- Turns a robot's tool shaft: a belt pulley drives it, and it drives a spline nut.
- Datum: hub axis; z = 0 on the arm's underside, upward positive.
- Bearings and spacer: bore 60 mm, z = 2 to 62.
- Pulley: bore 60 mm, z = 62 to 108; flat key 18 × 7 × 32 mm, 4.8 mm deep in the hub.
- Lock nut: M55 × 2, 11 mm high, on the pulley.
- Spline nut: flange Ø100 × 14 mm, top at z = -35; four M8 on Ø82; a Ø64 body rises 14 mm above it.
- Shaft: Ø40 mm, passes right through.
- A fixed ring of bore 71 mm reaches down to z = -5.
- Room below: radius 100 mm.
- Torque 78 N m peak, belt load 1,460 N, 200 rpm. Visible; press-shop air.
- 200 a year.

Everything sits on one axis, so I turn the hub from C45 bar and mill only the key slot.

The head is Ø130 mm and starts at z = -6, 1 mm below the fixed ring. A 15 mm deep recess hides the spline nut's flange, and a 16 mm long Ø64 seat centres its body. A Ø70 neck gives the lower bearing its shoulder. The lock nut then clamps pulley, bearings and spacer against it.

The 42 mm bore clears the shaft by 1 mm a side and leaves a 9 mm wall under the pulley. The flat key's 4.8 mm slot leaves 4.2 mm of it; the normal 7 mm slot would leave 2. Taken as a tube of only that remaining wall, the hub sees about 6 MPa at 78 N m.

The outside is chrome plated, with fits and threads masked.

The part in build123d (millimetres):

```python
"""Spline hub."""

import math
from typing import NamedTuple
from build123d import *

SPLINE_NUT_D = 64
HUB_HEAD_D = 130
HUB_HEAD_Z = (-50, -6)
HUB_SPACER_L = 24
RETAINER_SPIGOT = 2
HUB_BEARING = (60, 95, 18)
PITCH = {3: 0.5, 4: 0.7, 5: 0.8, 6: 1, 8: 1.25, 10: 1.5}
TAP_DRILL = {3: 2.5, 4: 3.3, 5: 4.2, 6: 5, 8: 6.8, 10: 8.5}
CLEARANCE = {3: 3.4, 4: 4.5, 5: 5.5, 6: 6.6, 8: 9, 10: 11}
COUNTERBORE = {4: 8, 5: 10, 6: 11, 8: 14, 10: 18}
COUNTERSINK = 2.24  # ISO 10642: head over thread
DRILL_POINT, LEAD_IN = 140, 0.5
RING_LEAD, RING_LEAD_ANGLE = 2, 20  # ISO 3601-2: the lead-in of a bore that an O-ring enters
KEY = (20, 6, 6)
KEY_DEPTH = 3.5
HUB_KEY = (32, 18, 7)
HUB_KEY_DEPTH = 4.8
DOWN = (0, 0, -1)


class Holes(NamedTuple):
    """Like holes that start at spots on a face that looks along out.

    kind: plain, drilled (blind, ending in the drill's point), screw (clearance for thread d, counterbored by sink), countersunk, tap, ream,
    seat (a flat-bottomed H7 bore with a lead-in) or recess (a flat-bottomed bore that fits nothing). A sealed seat takes an O-ring.
    """
    kind: str
    spots: list
    out: tuple
    d: float
    depth: float
    through: bool = False
    sink: float = 0
    fine: float = 0
    sealed: bool = False

    @property
    def pitch(self):
        return self.fine or PITCH[self.d]

    @property
    def drill_d(self):
        if self.kind == "tap":
            return self.d - self.fine if self.fine else TAP_DRILL[self.d]
        if self.kind == "ream":
            return self.d - 0.2
        return CLEARANCE[self.d] if self.kind in ("screw", "countersunk") else self.d

    @property
    def drill_depth(self):
        return self.depth + 3 * self.pitch if self.kind == "tap" and not self.through else self.depth

    def section(self):
        """Radius and depth of each corner, from the mouth down."""
        r, core = self.d / 2, self.drill_d / 2
        if self.kind == "countersunk":
            rim = COUNTERSINK * r + 0.05
            return [(rim, 0), (core, rim - core), (core, self.depth), (0, self.depth)]
        if self.kind == "screw":
            wide = COUNTERBORE[self.d] / 2 if self.sink else core
            return [(wide, 0), *([(wide, self.sink), (core, self.sink)] if self.sink else []), (core, self.depth), (0, self.depth)]
        mouth = [(r + LEAD_IN, 0), (r, LEAD_IN)] if self.kind in ("seat", "ream") else [(r, 0)]
        if self.sealed:
            mouth = [(r + RING_LEAD * math.tan(math.radians(RING_LEAD_ANGLE)), 0), (r, RING_LEAD)]
        if self.through or self.kind in ("seat", "recess", "plain"):
            return [*mouth, (r, self.depth), (0, self.depth)]
        point = core / math.tan(math.radians(DRILL_POINT / 2))
        step = [(core, self.depth)] if core < r else []
        run_out = [(core, self.drill_depth)] if self.kind == "tap" else []
        return [*mouth, (r, self.depth), *step, *run_out, (0, self.drill_depth + point)]

    def places(self, raised=0):
        """Where a screw's head bears in each hole."""
        return [Location(Plane(Vector(p) + Vector(self.out) * (raised - self.sink), z_dir=self.out)) for p in self.spots]

    def threads(self):
        return [{"male": False, "d": self.d, "pitch": self.pitch, "from": list(p), "to": list(Vector(p) - Vector(self.out) * self.depth)} for p in self.spots]


class Turned(NamedTuple):
    """A round piece: (diameter, z) or (diameter, z, chamfer) up its outside and its bore; grooves are (root diameter, from z, to z)."""
    outside: list
    bore: list
    grooves: tuple = ()

    def corners(self):
        """Radius and z of each corner, up the outside and down the bore."""
        loop, points = [*self.outside, *self.bore[::-1]], []
        for k, (d, z, *chamfer_size) in enumerate(loop):
            here = Vector(d / 2, z)
            if not chamfer_size:
                points.append(here)
                continue
            for other in (loop[k - 1], loop[(k + 1) % len(loop)]):
                points.append(here + (Vector(other[0] / 2, other[1]) - here).normalized() * chamfer_size[0])
        return [(round(p.X, 4), round(p.Y, 4)) for p in points]


def ring(count, circle, z, x=0, y=0, start=0):
    angles = [math.radians(start + 360 * k / count) for k in range(count)]
    return [(x + circle / 2 * math.cos(a), y + circle / 2 * math.sin(a), z) for a in angles]


def half_section(points):
    with BuildSketch(Plane.XZ) as sketch:
        with BuildLine():
            Polyline(*points, close=True)
        make_face()
    return sketch.sketch


def turn(piece):
    """Revolves a round piece into the part being built."""
    revolve(half_section(piece.corners()), Axis.Z)
    for root, z0, z1 in piece.grooves:
        revolve(half_section([(root / 2, z0), (root, z0), (root, z1), (root / 2, z1)]), Axis.Z, mode=Mode.SUBTRACT)


def drill(*sets):
    """Cuts holes out of the part being built."""
    for holes in sets:
        corners = [(r, -depth) for r, depth in holes.section()]
        clear = 0.5 if holes.kind != "recess" else 0
        mouth = [(0, clear), (corners[0][0], clear)] if clear else [(0, 0)]
        tool = Solid.revolve(half_section(mouth + corners).face(), 360, Axis.Z)
        add([tool.moved(Location(Plane(p, z_dir=holes.out))) for p in holes.spots], mode=Mode.SUBTRACT)


def key_outline(size, radius, z):
    """A parallel key's outline on the +X side of a shaft."""
    with BuildSketch(Plane.YZ.offset(radius)) as sketch:
        with Locations((0, z)):
            SlotOverall(size[0], size[1], rotation=90)
    return sketch.sketch


def key_slot(d, z, size=KEY, depth=KEY_DEPTH):
    extrude(key_outline(size, d / 2 - depth, z), depth + 1, mode=Mode.SUBTRACT)


HUB_STACK = RETAINER_SPIGOT + 2 * HUB_BEARING[2] + HUB_SPACER_L
SPLINE_FLANGE = (100, 14)
SPLINE_CIRCLE = 82
HUB_BORE, HUB_NECK_D, HUB_SEAT_TOP, HUB_TOP, HUB_KEY_Z = 42, 70, 103, 120, 85
HUB_PULLEY_SEAT = HUB_BEARING[0] - 0.1
HUB_THREAD = (55, 2)  # M55 x 2 for a KMK11 lock nut
HUB_FLANGE_Z = HUB_HEAD_Z[0] + SPLINE_FLANGE[1] + 1
HUB = Turned(
    [(HUB_HEAD_D, HUB_HEAD_Z[0], 0.5), (HUB_HEAD_D, HUB_HEAD_Z[1], 0.5), (HUB_NECK_D, HUB_HEAD_Z[1]), (HUB_NECK_D, RETAINER_SPIGOT, 0.3),
     (HUB_BEARING[0], RETAINER_SPIGOT), (HUB_BEARING[0], HUB_STACK - 1), (HUB_PULLEY_SEAT, HUB_STACK), (HUB_PULLEY_SEAT, HUB_SEAT_TOP, 0.5),
     (HUB_THREAD[0], HUB_SEAT_TOP), (HUB_THREAD[0], HUB_TOP, 1.5)],
    [(SPLINE_FLANGE[0] + 1, HUB_HEAD_Z[0], 0.5), (SPLINE_FLANGE[0] + 1, HUB_FLANGE_Z), (SPLINE_NUT_D, HUB_FLANGE_Z, 0.5),
     (SPLINE_NUT_D, HUB_FLANGE_Z + 16), (HUB_BORE, HUB_FLANGE_Z + 16, 1), (HUB_BORE, HUB_TOP, 0.5)],
    ((HUB_THREAD[0] - 3, HUB_SEAT_TOP, HUB_SEAT_TOP + 4),))
HUB_TAPS = Holes("tap", ring(4, SPLINE_CIRCLE, HUB_FLANGE_Z, start=45), DOWN, 8, 17)

with BuildPart() as part:
    turn(HUB)
    drill(HUB_TAPS)
    key_slot(HUB_BEARING[0], HUB_KEY_Z, HUB_KEY, HUB_KEY_DEPTH)

result = part.part
```
